Background: a hospital robot carries goods in a washable metal liner. This is the liner's bottom.

- Datum: the drive axle for x (forward), the centreline for y.
- It lies on cross tubes, 25 mm wide, centred at x = -257.5, 5, 135 and 280.
- The liner's side walls have their outer faces at y = ±236, its back wall at x = -270. The front frame, with its sill, stands at x = 410. All joints must be watertight.
- The frame's side rails, outside y = ±238, end at x = 352. Ahead of them is the robot's front cover, bowed to a radius of 1400 mm. At the sheet's height, 259 mm above the ground, its outer face is at x = 457 in the middle and at y = ±290 at the sides. Sensors behind it reach 14.5 mm in from that face.
- A battery of 172 × 300 mm, centred at x = -130, is lifted out through it, and so is a strap 360 mm long across the robot. A removable, sealed lid closes that way.
- Load: 50 kg anywhere, including all of it at the front sill.
- Spills and disinfectant.
- 200 a year.

Spills and disinfectant call for stainless steel, and the watertight joints for welding, so the floor is a flat laser-cut sheet of 304 that the walls stand on. It is passivated with the finished liner.

The front sets the thickness. The last tube ends at x = 292.5, so the sill overhangs it by 117 mm. With 490 N there and no help from the walls, 2.5 mm sheet sees 117 MPa. A 1.5 mm sheet would see about 325 MPa and stay bent.

The opening is 184 × 368 mm with 8 mm corners, enough for battery and strap. Six 7 mm holes take closed rivet nuts for the lid. They lie 17 mm in front of and behind the opening, within 14 mm of a tube, so the load on the lid goes almost straight into the frame. They also lie outside the lid's gasket, and a closed nut seals only its thread, so each nut's head is bedded in silicone sealant when it is set. Without it, spills would seep down round the shanks, beside the battery. Ahead of the rails the sheet widens and follows the front cover, 17 mm inside its outer face, which clears the sensors by 2 mm. Ahead of the sill the sheet runs on for about 30 mm in the middle and 12 mm at the ends of the front frame.

The part in OpenSCAD (millimetres):

```openscad
// Cabinet floor.

$fn = 96;

HALF = 290;  // half width over the white sides
LEAN = 5;  // the front leans back
NOSE_X = 460;  // front at the top of the lidar slot
SLOT_Z = [160, 230];  // floor and roof of the slot
FRONT_PLAN = [1400, HALF, 85];  // radius of the bow, half width, radius of the corners
FLOOR_Z = [SLOT_Z[1], SLOT_Z[1] + 4];  // cabinet deck, which is also the roof of the slot
BATTERY_X = -130;
TUBE = 25;
FRAME_Y = 250.5;
FRAME_IN = FRAME_Y - TUBE / 2;
CABINET_Z = [FLOOR_Z[1] + TUBE, 900];
REAR_POST_X = -282.5;
RAIL_X = [REAR_POST_X - TUBE / 2, 352];
PAN_T = 2.5;
PACKER_T = 2;
LINER_Y = FRAME_IN - PACKER_T;
TRAP = [184, 368];
TRAP_R = 8;
LID_SCREWS = [218, 170];
RIVET_NUT = [7, 8, 11];
SIDES = [1, -1];  // left, right
LINER_BACK = REAR_POST_X + TUBE / 2;

// x at height z of the leaning front
function ahead_of(z) = NOSE_X - (z - SLOT_Z[1]) * tan(LEAN);

function arc(centre, r, from, to, n) =
    [for (i = [0:n]) let (a = from + (to - from) * i / n) centre + r * [cos(a), sin(a)]];

// A plan with a bowed end toward +x and round corners; it is cut square at x = back.
module bowed(tip, plan, inset, back) {
    bow = plan[0];
    radius = plan[2];
    side = plan[1] - radius;
    ahead = sqrt(pow(bow - radius, 2) - pow(side, 2));
    corner_x = tip - bow + ahead;
    turn = atan2(side, ahead);
    steps = 48;
    step = 2 * turn / steps;

    polygon(concat(
        [[back, inset - plan[1]]],
        arc([corner_x, -side], radius - inset, -90, -turn, steps),
        arc([tip - bow, 0], bow - inset, -turn + step, turn - step, steps - 2),
        arc([corner_x, side], radius - inset, turn, 90, steps),
        [[back, plan[1] - inset]]
    ));
}

module lid_screws() {
    for (s = SIDES, k = [-1:1])
        translate([BATTERY_X + s * LID_SCREWS[0] / 2, k * LID_SCREWS[1]])
            children();
}

translate([0, 0, CABINET_Z[0]])
    linear_extrude(PAN_T)
        difference() {
            union() {
                translate([LINER_BACK, -LINER_Y])
                    square([RAIL_X[1] + 10 - LINER_BACK, 2 * LINER_Y]);
                bowed(ahead_of(CABINET_Z[0]), FRONT_PLAN, 17, RAIL_X[1] + 4);
            }
            translate([BATTERY_X, 0])
                offset(r = TRAP_R)
                    square([TRAP[0] - 2 * TRAP_R, TRAP[1] - 2 * TRAP_R], center = true);
            lid_screws() circle(d = RIVET_NUT[0]);  // the nuts' heads are bedded in silicone sealant
        }
```
